Each of two knife cylinders on a harvester head pushes against a fork on the frame's side wall. The fork is two equal lugs; design the lug. We use 480 a year.

The wall is 20 mm steel. The cylinder's 25 mm pin stands parallel to the wall's face, 55 mm out from it. The cylinder's eye is 60 mm long and needs 1 mm of play at each end. The wall reaches 55 mm ahead of the pin and more than 90 mm behind it.

The bore is 50 mm and the relief valve opens at 25 MPa, so the cylinder pushes with 49 kN, half of it on each lug. The push runs nearly along the wall and swings by some degrees as the knife closes.

With the push along the wall, the lug is a short cantilever: 24.5 kN at 55 mm gives 1.35 kNm at its foot. That decides the shape, wide at the wall and narrow at the pin.

The foot is 76 mm wide and the plate 20 mm thick, so bending there is 1,350,000 / 19,250 = 70 MPa. That is a fifth of S355's yield strength. Repeated strokes ask more of the weld, which gains nothing from a stronger steel: at 70 MPa a full-penetration weld is good for about two million full pushes, and plain fillets for far fewer. So the foot is bevelled from both faces before welding, and welded right through. Round the pin a 24 mm radius leaves 11.5 mm of metal, and the pressure in the hole is 24,500 / (25 x 20) = 49 MPa.

The sides run straight from foot to eye, so the piece is a plain laser blank that nests well and has no left or right hand. The two holes of a fork must line up after welding, so the laser cuts them at 23 mm, and they are bored and reamed together to 25 mm then. The program shows the finished hole.

CAD program (OpenSCAD, mm):

```openscad
/*
Anchor lug, with its holes as finished.

The pin is at the origin, and the foot meets the wall's face at x = -55; y runs along the wall.
LOWER_ANCHOR (the pin) and FRAME_HALF (the wall's face) are in the head's own axes, where y starts at its middle plane.
*/

$fn = 96;

LUG_T = 20;
FRAME_HALF = 160;
CYLINDER_PIN = 25;
EAR_END = 24;
LOWER_ANCHOR = [315, 215];

reach = LOWER_ANCHOR[1] - FRAME_HALF;
foot = 38;
end = EAR_END;
pin = CYLINDER_PIN;
t = LUG_T;

module lug() {
    linear_extrude(height = t)
        difference() {
            union() {
                polygon([[-reach, -foot], [0, -end], [0, end], [-reach, foot]]);
                circle(r = end);
            }
            circle(d = pin);
        }
}

lug();
```
